In a robot's elbow, a belt pulley must drive the hollow wave generator of a reducer while cables pass through the middle. Design the shaft between them. Distances run forward from the rear face of its ball bearing.

- Bearing 6809, 45 x 58 x 7 mm, from 0 to 7.
- Pulley with a 44 mm bore, 17 mm long, from -20 to -3. It and the bearing go on from the rear.
- Wave generator, 45 mm outside, whose rear end stands at 112. The fixed reducer case begins at 136.
- A 34 mm cable tube runs right through. It turns separately and must not be touched.

Torque peaks at about 6 N m, at up to 3270 rpm. The place is dry and closed. 300 a year are needed.

The tube sets the inside and the bearing sets the outside. A 38 mm bore leaves 2 mm of air round the tube. A 45 mm journal then has a 3.5 mm wall, and the pulley's seat 3 mm.

Strength is no issue: 6 N m on the pulley's seat gives under 1 MPa of shear. The sizes follow from fits and clearances.

From the rear the diameters step up: 43.96 for the pulley, 45.02 for the bearing's press fit, then 49 as its shoulder. Both parts slide on from that end.

At the front the shaft grows to 53 mm and is bored to 45.04, 18 mm deep, to take the generator. Two M4 set screws at right angles hold it in a 4 mm wall. The end stops at 130, clear of the reducer case by 6 mm.

All of it is round, so it is turned from C45, which holds threads and a bearing seat well.

CAD program (build123d, mm):

```python
"""J4 shaft, along z, which points forward. The rear face of its ball bearing is at z = 38."""

import math
from typing import NamedTuple
from build123d import *

LEAD = 0.5  # lead-in chamfer of seats and spigots
FIT = 0.02  # a spigot is this much under its bore, on the radius
RING_PRESS = 0.02
PITCH = {3: 0.5, 4: 0.7, 5: 0.8, 6: 1, 8: 1.25, 10: 1.5, 12: 1.5, 16: 1.5, 25: 1.5, 32: 1.5, 50: 1.5}
DRILL_POINT = 0.3  # of a 118 degree drill, in diameters


def point(way, level, spot=(0, 0)):
    """A spot is (y, z) on a face across X, (x, z) across Y, and (x, y) across Z."""
    return {"X": (level, *spot), "Y": (spot[0], level, spot[1]), "Z": (*spot, level)}[way[1]]


def sign(way):
    return 1 if way[0] == "+" else -1


def on(way, level, spot=(0, 0)):
    """The place on a face that looks along way, with its own z pointing out of that face."""
    return Plane(point(way, level, spot), x_dir=(0, 1, 0) if way[1] == "X" else (1, 0, 0), z_dir=point(way, sign(way))).location


class Cut(NamedTuple):
    kind: str
    name: str
    way: str  # the tool comes from this side
    top: float
    floor: float
    size: object
    spots: list
    lead: float = 0
    cored: float = 0  # the hole that is there before this cut
    through: bool = False
    sunk: float = 0  # the lead-in begins this far below the top


def tapped(name, way, top, floor, d, spots, through=False):
    return Cut("tap", name, way, top, floor, d, spots, through=through)


def pilot_depth(cut):
    """A blind thread is drilled two pitches deeper than it is tapped."""
    return abs(cut.top - cut.floor) + (0 if cut.through else 2 * PITCH[cut.size])


def hollow_of(cut):
    """What one cut takes away, below z = 0."""
    depth = abs(cut.top - cut.floor)
    with BuildPart() as tool:
        if cut.kind in ("face", "pocket"):
            with BuildSketch():
                RectangleRounded(*cut.size) if cut.kind == "pocket" else Rectangle(*cut.size)
            extrude(amount=-depth)
        else:
            r = cut.size / 2
            mouth = [(r + cut.lead, -level) for level in sorted({0, cut.sunk})]
            wall = [*mouth, (r, -cut.sunk - cut.lead)] if cut.lead else [(r, 0)]
            end = [(0, -depth - DRILL_POINT * cut.size * (cut.name == "zero hole"))]
            if cut.kind == "tap" and not cut.through:
                core = r - PITCH[cut.size] / 2
                end = [(core, -depth), (core, -pilot_depth(cut)), (0, -pilot_depth(cut))]
            revolve(flat([(0, 0), *wall, (r, -depth), *end], Plane.XZ), Axis.Z)
    return tool.part


def machine(cuts):
    """Takes the cuts out of the part that is being built."""
    for cut in cuts:
        tool = hollow_of(cut)
        with Locations(*[on(cut.way, cut.top, spot) for spot in cut.spots]):
            add(tool, mode=Mode.SUBTRACT)


def outline(corners, inset=0):
    """A closed wire through corners (u, v) or (u, v, radius), drawn in by inset."""
    places = [Vector(c[0], c[1]) for c in corners]
    turn = math.copysign(1, sum(a.cross(b).Z for a, b in zip(places, places[1:] + places[:1])))
    runs = []
    for k, here in enumerate(places):
        come, go = (here - places[k - 1]).normalized(), (places[(k + 1) % len(places)] - here).normalized()
        bend = math.atan2(come.cross(go).Z, come.dot(go))
        inward = Vector(-(come + go).Y, (come + go).X).normalized() * turn
        here = here + inward * (inset / math.cos(bend / 2))
        if len(corners[k]) < 3:
            runs.append([here])
            continue
        hand = math.copysign(1, bend * turn)
        r = max(corners[k][2] - hand * inset, 0.5)
        reach = r * math.tan(abs(bend) / 2)
        runs.append([here - come * reach, here + inward * (hand * r * (1 / math.cos(bend / 2) - 1)), here + go * reach])
    edges = []
    for run, after in zip(runs, runs[1:] + runs[:1]):
        if len(run) == 3:
            edges.append(Edge.make_three_point_arc(*run))
        if (after[0] - run[-1]).length > 1e-6:
            edges.append(Edge.make_line(run[-1], after[0]))
    return Wire(edges)


def flat(corners, plane=Plane.XY):
    return plane * Face(outline(corners))


def broken(profile, size=LEAD):
    """A turned profile with its square outside corners chamfered."""
    places = [Vector(*p) for p in profile]
    turn = math.copysign(1, sum(a.cross(b).Z for a, b in zip(places, places[1:] + places[:1])))
    out = []
    for k, here in enumerate(places):
        come, go = here - places[k - 1], places[(k + 1) % len(places)] - here
        if here.X and come.normalized().cross(go.normalized()).Z * turn > 0.99 and min(come.length, go.length) > 2.5 * size:
            out += [tuple(here - come.normalized() * size)[:2], tuple(here + go.normalized() * size)[:2]]
        else:
            out.append(profile[k])
    return out


SHAFT_SHOULDER = 8
ELBOW_BACK = 36
J4_BEARING, J4_BEARING_LEVEL = (45, 58, 7), 38  # 6809
PULLEY_HUB, PULLEY_TEETH = 7, 10
PULLEY_LENGTH = PULLEY_HUB + PULLEY_TEETH
J4_SHAFT_BORE = 38
J4_PULLEY_LEVEL, J4_PULLEY_SEAT, J4_JOURNAL = ELBOW_BACK - SHAFT_SHOULDER + PULLEY_HUB, 44, (J4_BEARING[0] + RING_PRESS) / 2
J4_SHAFT_END = J4_PULLEY_LEVEL - PULLEY_LENGTH
J4_SHAFT = broken([(J4_SHAFT_BORE / 2, J4_SHAFT_END), (J4_PULLEY_SEAT / 2 - FIT, J4_SHAFT_END), (J4_PULLEY_SEAT / 2 - FIT, J4_PULLEY_LEVEL), (J4_JOURNAL, J4_PULLEY_LEVEL), (J4_JOURNAL, J4_BEARING_LEVEL + J4_BEARING[2]),
                   (24.5, J4_BEARING_LEVEL + J4_BEARING[2]), (24.5, 140), (26.5, 142), (26.5, 168), (22.5 + FIT, 168), (22.5 + FIT, 150), (J4_SHAFT_BORE / 2, 150)], 0.4)
J4_SHAFT_CUTS = [tapped("set screw", way, sign(way) * 26.5, sign(way) * 21.5, 4, [(0, 159)], through=True) for way in ("-X", "+Y")]
profile = J4_SHAFT
cuts = J4_SHAFT_CUTS

with BuildPart() as piece:
    revolve(flat(profile, Plane.XZ), Axis.Z)
    machine(cuts)

result = piece.part
```
